Thin half covers, 2.7 mm thick, close the body of a robot at front and rear. Each needs a frame inside that stiffens it and mounts it. One design must serve both; ten are needed a year. Heights are from the floor, distances from the body's centre.

- The frame follows the cover's curved inside and sets its height by the cover's top edge at 658. The shoulder begins at 659.5.
- Four flat lugs face it, 94 mm out, at heights 404 and 625. Each has an 11 mm locating hole 87 mm to the side.
- The front lugs also have 5.5 mm holes at 103, with M4 screws coming from inside.
- At the rear, M4 threads begin 4 mm behind the lug's face, 72 mm to the side, and are reached only from outside, through 10 mm holes in the cover.
- The top deck's underside is at 649. The deck is 4 mm thick and 300 x 224 mm, its corners rounded to a radius of 80 mm.
- The rear cover is pushed on blind.
- A bump of up to 60 N must not bend the cover in.

Curved ribs, hollow arms and pegs in one piece would take many parts in sheet metal. Printed in PA12 powder they come out together, with no tool.

Two hoops and two stiles, 3 mm thick, follow the cover and are bonded to it with 0.1 mm for glue. At each hoop a flange reaches 18 mm inward from the cover. The upper one slides under the top deck with 0.4 mm of play, and its tips are bent down so that it finds the gap. A thin ledge lies on the cover's top edge and fixes the height.

Beside the top deck, from the flange's top at 648.6 upward, the upper hoop is thinned from inside to 2 mm. At 3 mm it would have no room there: at the deck's rounded corners, 89 mm out, the hoop's inside and the deck's edge would both lie about 110 mm to the side, so the deck could hold the cover off its lugs. The thinner hoop leaves about 0.8 mm, more than the 0.5 mm that the pegs can shift.

For the blind fit, four 10 mm pegs, 26 mm long, enter the lugs before the pads meet them. Their last 10 mm tapers to 4 mm.

Both ways of screwing are built in, so front and rear are the same piece. The pads have holes for M4 inserts at 103 mm. At 72 mm, hollow arms with a 10 mm bore guide screw and driver in from outside to a 3 mm floor that the head clamps.

CAD program (CadQuery, mm):

```python
"""Shell frame. Two hoops and two stiles, bonded into a half shell and set by a ledge that lies on its top edge.

Four tapered pegs find the lugs on the posts, and the upper flange slides under the top deck on its bent tips.
The front frame is screwed from behind, into inserts in its pads, and the rear one from outside, down its hollow arms."""

import math
import cadquery as cq

CLEAR = {3: 3.4, 4: 4.5, 5: 5.5, 6: 6.6}
INSERTS = {3: 5, 4: 6}  # length of heat-set inserts, whose holes are 1 wider than their threads
WALL = 3  # hoops, stiles, flanges and the floors of the arms
DECK_SIDE_WALL = 2  # upper hoop beside the top deck, whose rounded corners need the room
SEAM = 0.4
GLUE = 0.1
BODY_ROWS = [(209, 149, 99), (288, 174, 123), (367, 186, 138), (446, 189, 144), (525, 185, 142), (604, 175, 133), (683, 160, 117)]
BODY_FULL, BODY_WALL = 3.4, 2.7
BODY_DRAFT = 2.5  # lets the half shells off their forming tool
BODY_TOP = 658
SHOULDER_GAP = 1.5
RIB_START, RIB_W, RIB_RAMP, STILE, UPPER_HOOP_Z, LEDGE_BACK = 20, 18, (18, 3), (28, 40), 630, 0.7
ARM_D, ARM_BORE, PAD_T, PAD_H = 15, 10, 10, 16
PEG_Y = 87
PEG_D = 10
PEG_L = 26
PEG_TAPER = (10, 3)
FRONT_SCREW_Y = 103
POST_X = 82
POST_Y = 72
POST_W = 16
POST_TOP = 649
BOARD_DECK_Z = 380
POST_LUG_T = 4
POST_LUG_ROW = 24


def bulge(angle, fullness):
    """A point of an oval of size one: 2 is a circle, fuller ones are squarer."""
    c, s = math.cos(angle), math.sin(angle)
    r = (abs(c) ** fullness + abs(s) ** fullness) ** (-1 / fullness)
    return r * c, r * s


def body_arch(z, a, b, wall=0, way=1):
    """The front or rear half of the body's plan, so far inside; its sides lean in from the seam by the forming draft."""
    lean, points = math.tan(math.radians(BODY_DRAFT)) * a, []
    for u, v in (bulge((k - 8) * math.pi / 16, BODY_FULL) for k in range(17)):
        out = cq.Vector(abs(u) ** (BODY_FULL - 1) / a, math.copysign(abs(v) ** (BODY_FULL - 1), v) / b, 0).normalized()
        points.append(cq.Vector(way * (a * u - wall * out.x), way * ((b - lean * u) * v - wall * out.y), z))
    return cq.Edge.makeSpline(points, parameters=list(range(17)))


def body_plan(z, a, b, wall=0):
    return cq.Wire.assembleEdges([body_arch(z, a, b, wall), body_arch(z, a, b, wall, -1)])


def inset(rows, wall):
    """The same rows one wall further in."""
    out = []
    for k, (z, a, b) in enumerate(rows):
        low, high = rows[max(k - 1, 0)], rows[min(k + 1, len(rows) - 1)]
        slope = math.atan2(high[1] - low[1], high[0] - low[0])
        out.append((z + wall * math.sin(slope), a - wall * math.cos(slope), b - wall * math.cos(slope)))
    return out


def body_rows(wall):
    return [(z, a, b, a - inner) for (_, a, b), (z, inner, _) in zip(BODY_ROWS, inset(BODY_ROWS, wall))]


def body_skin(wall=0):
    return cq.Workplane(obj=cq.Solid.makeLoft([body_plan(*row) for row in body_rows(wall)]))


POST_FACE_X = POST_X + POST_W / 2
POST_LUG_DECKS = ((BOARD_DECK_Z, 1), (POST_TOP, -1))  # the deck that a lug stands on, and the way from it
ARM_LEVELS = [z + way * POST_LUG_ROW for z, way in POST_LUG_DECKS]
PAD_X = POST_FACE_X + POST_LUG_T

foot, under, (run, fall) = ARM_LEVELS[0] - PAD_H / 2, POST_TOP - SEAM, RIB_RAMP
seats = [(side, z) for z in ARM_LEVELS for side in (-1, 1)]


def at_seats(y, x=PAD_X):
    """The four seats, so far out to the sides, on a plane that faces outward."""
    return cq.Workplane("YZ", origin=(x, 0, 0)).pushPoints([(side * y, z) for side, z in seats])


def bar(x, z, length, height):
    """A block across the whole body, from its low corner in side view."""
    return cq.Workplane("XY", origin=(x, 0, z)).box(length, 400, height, centered=(False, True, False))


top = [(RIB_START, under - fall), (RIB_START + run, under), (200, under)]
ribs = (
    cq.Workplane("XZ")
    .polyline([(x, z - WALL) for x, z in top] + top[::-1])
    .close()
    .extrude(200, both=True)
    .union(bar(RIB_START, foot, 200, WALL))
    .cut(body_skin(BODY_WALL + RIB_W))
)

arms = (
    at_seats(POST_Y - ARM_D / 2 - 1 + 50)
    .rect(100, PAD_H)
    .extrude(PAD_T)
    .union(at_seats(POST_Y).circle(ARM_D / 2).extrude(100))
)

room = body_skin(BODY_WALL + GLUE + WALL).cut(ribs).cut(arms)

# from the upper flange's top upward
deck_room = bar(-200, under, 400, 20).intersect(body_skin(BODY_WALL + GLUE + DECK_SIDE_WALL))

ledge = bar(RIB_START, BODY_TOP + GLUE, 200, SHOULDER_GAP - SEAM - GLUE).intersect(body_skin(LEDGE_BACK))

peg = (
    cq.Workplane("XY")
    .polyline([
        (0, 0),
        (0, PEG_D / 2),
        (PEG_TAPER[0] - PEG_L, PEG_D / 2),
        (-PEG_L, PEG_D / 2 - PEG_TAPER[1]),
        (-PEG_L, 0),
    ])
    .close()
    .revolve(360, (0, 0, 0), (1, 0, 0))
)

frame = (
    bar(RIB_START, foot, 200, PAD_H)
    .union(bar(RIB_START, UPPER_HOOP_Z, 200, BODY_TOP + GLUE - UPPER_HOOP_Z))
    .union(bar(STILE[0], foot, STILE[1] - STILE[0], BODY_TOP - foot))
    .union(arms)
    .intersect(body_skin(BODY_WALL + GLUE))
    .union(ledge)
    .cut(room)
    .cut(deck_room)
    .cut(at_seats(POST_Y).circle(CLEAR[5] / 2).extrude(WALL))
    .cut(at_seats(POST_Y, PAD_X + WALL).circle(ARM_BORE / 2).extrude(100))
    .cut(at_seats(FRONT_SCREW_Y).circle(2.5).extrude(INSERTS[4] + 1.5))
)
for side, z in seats:
    frame = frame.union(peg.translate((PAD_X, side * PEG_Y, z)))

result = frame
```
